- Lower half of a benchtop plate reader's case; 800 a year. Datum (mm): x from the left side, y from the front, z from the bench.
- Four feet, tops at z 12: x 50/530, y 62/318. The reader weighs 14 kg.
- Chassis: x 34–546, y 36–366, underside z 20. M4 nuts above the feet and at (330, 110), (280, 290). Slot x 410–446, back to y 212.
- Cover: 580 x 380, front set back 7.5 left of x 108. Edge at z 68, outer lip 1.6. Downward M4 threads at z 152: (15, 30), (15, 226); at z 70: (450, 16), (567, 25), (567, 355), (15, 358).
- Up to 35 ml spills off a sill at x 436, y 48–204; a 6 mm drain hose ends at (365, 18, 64). Both run to the bench, clear of mains parts.
- Fan air enters here; liquid must not. Wiped with 70% ethanol.

The base carries the reader, takes the cover's screws and leads liquid past mains parts. Injection moulding forms chute, bosses and screw wells in one piece, and flame-retardant ABS V0 suits a case round mains parts. Walls are 3.5 mm thick.

A boss 4.5 mm high stands over each foot, so the weight, on average 14 x 9.81 / 4 = 34 N a foot, passes straight down from the chassis. Four 2 mm ribs support the chassis between them.

The skirt stands 23 mm inside the case's sides and 26 mm behind its front. The screw wells, 30 air slots and the hose outlet open downward in this overhang, so dripping liquid cannot fall into them.

The chute is 24 x 160 mm and reaches 2 mm past each end of the sill. Its 3 mm walls rise through the chassis slot to z 68, above the electrics' floor. A 1.3 mm tongue fits inside the cover's lip with 0.3 mm of play. Shallow grooves line the skirt.

CAD program (build123d, mm):

```python
"""Base."""

from functools import cache
from math import radians, tan
from build123d import *

CUT, LOW = Mode.SUBTRACT, (Align.CENTER, Align.CENTER, Align.MIN)
UP, DOWN, LEFT, RIGHT, FORE, AFT = (0, 0, 1), (0, 0, -1), (-1, 0, 0), (1, 0, 0), (0, -1, 0), (0, 1, 0)
CLEAR = {3: 3.4, 4: 4.5}


def grid(xs, ys):
    return [(x, y) for x in xs for y in ys]


def on(z, points):
    return [(p[0], p[1], z) for p in points]


WIDTH, DEPTH, WALL, DRAFT, EDGE = 580, 380, 3.5, 1.5, 4.5
BOTTOM_Z = 12
RIM_Z = 53
SEAM_Z = 68
FRONT_Y, CONSOLE_X, BEAD_X, BEAD_R, BEAD_END_R = 7.5, 432, 108, 6, 13
LAP, LAP_PLAY = 2.5, 0.15  # half laps at the seams
SKIRT, SKIRT_DRAFT, SKIRT_R = (23, 557, 26, 373), 3, 4.5
GROOVE_PITCH, GROOVE_W, GROOVE_DEEP = 11.25, 2.8, 0.8
GROOVES_X = [WIDTH / 2 + k * GROOVE_PITCH for k in range(-23, 24)]
GROOVES_Y = [200 + k * GROOVE_PITCH for k in range(-14, 15)]
FEET = grid((50, WIDTH - 50), (62, 318))
MID_BOSSES = [(330, 110), (280, 290)]
CASE_SCREWS = [(15, 30, 152), (15, 226, 152), (450, 16, 70), (567, 25, 70), (567, 355, 70), (15, 358, 70)]
VENTS = grid((13, WIDTH - 13), range(70, 200, 9))  # under the rim
CHUTE, WEEP_HOLES = (416, 440, 46, 206), grid((90, 185, 295, 380, 505), (45,))  # spills fall through to the bench
SHEET = 2
CHASSIS = (34, 546, 36, 366)
CHASSIS_Z = 22
HOLDER_AT = (365, -32)
DRAIN_OUTLET = (HOLDER_AT[0], 18, 64)


def outline(x0, x1, y0, y1, r=0, plane=Plane.XY):
    with BuildSketch(plane) as sketch:
        with Locations(((x0 + x1) / 2, (y0 + y1) / 2)):
            RectangleRounded(x1 - x0, y1 - y0, r) if r else Rectangle(x1 - x0, y1 - y0)
    return sketch.sketch


def grown(box, by):
    return box[0] - by, box[1] + by, box[2] - by, box[3] + by


def block(x0, x1, y0, y1, z0, z1, r=0, taper=0, mode=Mode.ADD):
    face = outline(x0, x1, y0, y1, r, Plane.XY.offset(z0)).face()
    return extrude(face if z1 > z0 else -face, abs(z1 - z0), taper=taper, mode=mode)


def facing(direction, points):
    return [Plane(p, z_dir=direction).location for p in points]


def peg(d, length, points=((0, 0, 0),), along=UP, draft=0, mode=Mode.ADD):
    with Locations(*facing(along, points)):
        if draft:
            Cone(d / 2, d / 2 + length * tan(radians(draft)), length, align=LOW, mode=mode)
        else:
            Cylinder(d / 2, length, align=LOW, mode=mode)


def bore(d, depth, points=((0, 0, 0),), along=UP, draft=0):
    peg(d, depth, points, along, draft, CUT)


def groove(start, outward, run):
    """The steel of one groove with sloping flanks, from a point on the face."""
    across = Vector(outward).cross(Vector(run))
    with BuildPart() as steel:
        with BuildSketch(Plane(start, x_dir=across, z_dir=across.cross(Vector(outward)))):
            foot, mouth = GROOVE_W / 2 - GROOVE_DEEP, GROOVE_W / 2 + 1
            Polygon((-foot, -GROOVE_DEEP), (foot, -GROOVE_DEEP), (mouth, 1), (-mouth, 1), align=None)
        extrude(amount=Vector(run).length, dir=Vector(run).normalized())
    return steel.part


def deck_body(w, height):
    """The case right of x 108, with a bead along its front, standing on z = 0; the base uses it upside down."""
    with BuildPart() as deck:
        block(*grown((BEAD_X, WIDTH, 0, DEPTH), -w), 0, height - w, taper=DRAFT)
        fillet(deck.edges().group_by(Axis.Z)[-1].sort_by(Axis.X)[0], BEAD_END_R - w)
        rounded = [e for e in deck.edges() if e.center().Z > 0.1 and (e.center().Y < w + 1 or e.center().X > WIDTH - w - 1 and e.center().Y < DEPTH / 2 + 1)]
        fillet(rounded, BEAD_R - w)
    return deck.part


def lap_body(w, height):
    with BuildPart() as lap:
        for x0, x1, y0, r in ((0, CONSOLE_X, FRONT_Y, EDGE), (BEAD_X, WIDTH, 0, BEAD_R)):
            with BuildSketch(Plane.XY.offset(SEAM_Z)) as plan:
                add(outline(*grown((x0, x1, y0, DEPTH), -w)))
                fillet(plan.vertices().group_by(Axis.Y)[0], r - w)
            extrude(amount=height)
    return lap.part


@cache
def base_body(w):
    with BuildPart() as rim:
        block(*grown((0, CONSOLE_X, FRONT_Y, DEPTH), -w), SEAM_Z, RIM_Z + w, taper=DRAFT)
        fillet([e for e in rim.edges() if e.center().Z < SEAM_Z - 1 and e.center().Y < DEPTH - 9 and e.center().X < CONSOLE_X - 9], EDGE - w)
    with BuildPart() as body:
        block(*grown(SKIRT, -w), RIM_Z + w, BOTTOM_Z + w, taper=SKIRT_DRAFT)
        fillet([e for e in body.edges() if e.center().Z < RIM_Z - 1], SKIRT_R - w)
        add([rim.part, Pos(0, 0, SEAM_Z) * deck_body(w, SEAM_Z - RIM_Z).mirror(Plane.XY)])
    return body.part


def skirt_grooves():
    lean, drop = tan(radians(SKIRT_DRAFT)), RIM_Z - BOTTOM_Z
    sides = {FORE: grid(GROOVES_X, SKIRT[2:3]), AFT: grid(GROOVES_X, SKIRT[3:]), LEFT: grid(SKIRT[:1], GROOVES_Y), RIGHT: grid(SKIRT[1:2], GROOVES_Y)}
    steel = {out: groove((0, 0, RIM_Z), out, (Vector(out) * lean + UP) * -drop) for out in sides}
    return [Pos(*p) * steel[out] for out, points in sides.items() for p in points]


floor, seat = BOTTOM_Z + WALL, CHASSIS_Z - SHEET
with BuildPart() as base:
    add([base_body(0), lap_body(WALL / 2 + LAP_PLAY, LAP)])
    add([base_body(WALL), lap_body(WALL - 0.3, LAP)], mode=CUT)
    for x in (130, 240, 350, 480):  # ribs under the chassis
        block(x - 1, x + 1, CHASSIS[2] + 8, CHASSIS[3] - 8, floor, seat, taper=1)
    peg(10, seat - floor, on(floor, FEET + MID_BOSSES), draft=-1)
    bore(CLEAR[4], seat, on(0, FEET + MID_BOSSES + WEEP_HOLES))
    block(*grown(CHUTE, 3), SEAM_Z, floor, r=6, taper=-1)
    block(*CHUTE, SEAM_Z, BOTTOM_Z, r=3, taper=-1, mode=CUT)
    peg(10, DRAIN_OUTLET[2] - RIM_Z - 1, [DRAIN_OUTLET], DOWN, draft=1)  # socket for the cuvette's drain hose
    bore(6, DRAIN_OUTLET[2] - RIM_Z - 3, [DRAIN_OUTLET], DOWN, draft=-1)
    bore(4, DRAIN_OUTLET[2] - RIM_Z, [DRAIN_OUTLET], DOWN)
    for x, y, z in CASE_SCREWS:  # screw wells
        peg(13.5, z - RIM_Z - 1, [(x, y, z)], DOWN, draft=1)
        bore(8.6, z - RIM_Z - 2, [(x, y, z - 3)], DOWN, draft=1)
    bore(CLEAR[4], 3, CASE_SCREWS, DOWN)
    with BuildSketch(Plane.XY.offset(RIM_Z + WALL)) as slots:
        with Locations(*VENTS):
            Rectangle(12, 4)
    extrude([-f for f in slots.sketch.faces()], WALL, taper=DRAFT, mode=CUT)
    add(skirt_grooves(), mode=CUT)

result = base.part
```
